Five places in a portable instrument need the same pinion, 40,000 a year in all. In three it meshes with a 36-tooth wheel of module 0.5 and 20 degree pressure angle at 14 mm centres; in the fourth and fifth, two of these pinions mesh with each other at 10 mm centres. Every shaft is 3 mm across with a flat 1 mm from its axis. The tightest place is a barrel of 11.7 mm bore with 4.4 mm of length free. The hardest duty is 140 N mm, slow and part-turn, unlubricated, at −10 to 50 °C.

The centres fix the count: 2 × 14/0.5 − 36 = 20 teeth, and two wheels of 20 also give 10 mm. The tips are 11 mm across, which clears the barrel.

At 40,000 a year it is moulded, in glass-filled nylon, which runs dry. I use 4 mm of the 4.4 mm length for the face. The tooth load is 140/5 = 28 N, and 28/(4 × 0.5 × 0.32) = 44 MPa at the root, which this nylon carries.

The bore is D-shaped, so the flat takes the torque without a key or screw. It is 0.03 mm under the shaft's size for a push fit. Each tooth is thinned by 0.08 mm, which gives backlash for moulding error and swelling in damp air. The gear is plain on both faces and can go on either way round.

The model, in FreeCAD:

```python
"""Small gear. Involute, 20 degrees, with 0.08 of backlash a wheel."""

import math
import FreeCAD as App
import Part
from FreeCAD import Vector

MODULE = 0.5
SMALL = 20
GEAR_FACE = 4
SHAFT_D = 3
SHAFT_FLAT = 1
SIDES = (-1, 1)


def flatted(length, play=0):
    """The section of the D shafts, along z, with its flat toward +x."""
    r, flat = (SHAFT_D + play) / 2, SHAFT_FLAT + play / 2
    y = math.sqrt(r**2 - flat**2)
    low, high = Vector(flat, -y, 0), Vector(flat, y, 0)
    wire = Part.Wire([
        Part.LineSegment(low, high).toShape(),
        Part.Arc(high, Vector(-r, 0, 0), low).toShape(),
    ])
    return Part.Face(wire).extrude(Vector(0, 0, length))


teeth = SMALL

pitch = MODULE * teeth / 2
base, root, tip = pitch * math.cos(math.radians(20)), pitch - 1.25 * MODULE, pitch + MODULE
involute = lambda r: math.tan(a := math.acos(min(base / r, 1))) - a
half = lambda r: (math.pi * MODULE / 2 - 0.08) / (2 * pitch) + involute(pitch) - involute(r)
radii = [root + (tip - root) * k / 4 for k in range(5)]
polar = lambda r, a: Vector(r * math.cos(a), r * math.sin(a), 0)
flanks = [[polar(r, 2 * math.pi * k / teeth + s * half(r)) for r in radii[::-s]] for k in range(teeth) for s in SIDES]

outline = []
last = flanks[-1][-1]
for flank in flanks:
    curve = Part.BSplineCurve()
    curve.interpolate(flank)
    outline += [Part.LineSegment(last, flank[0]).toShape(), curve.toShape()]
    last = flank[-1]

gear = Part.Face(Part.Wire(outline)).extrude(Vector(0, 0, GEAR_FACE)).cut(flatted(GEAR_FACE, -0.03))

result = gear
Part.show(result)
```
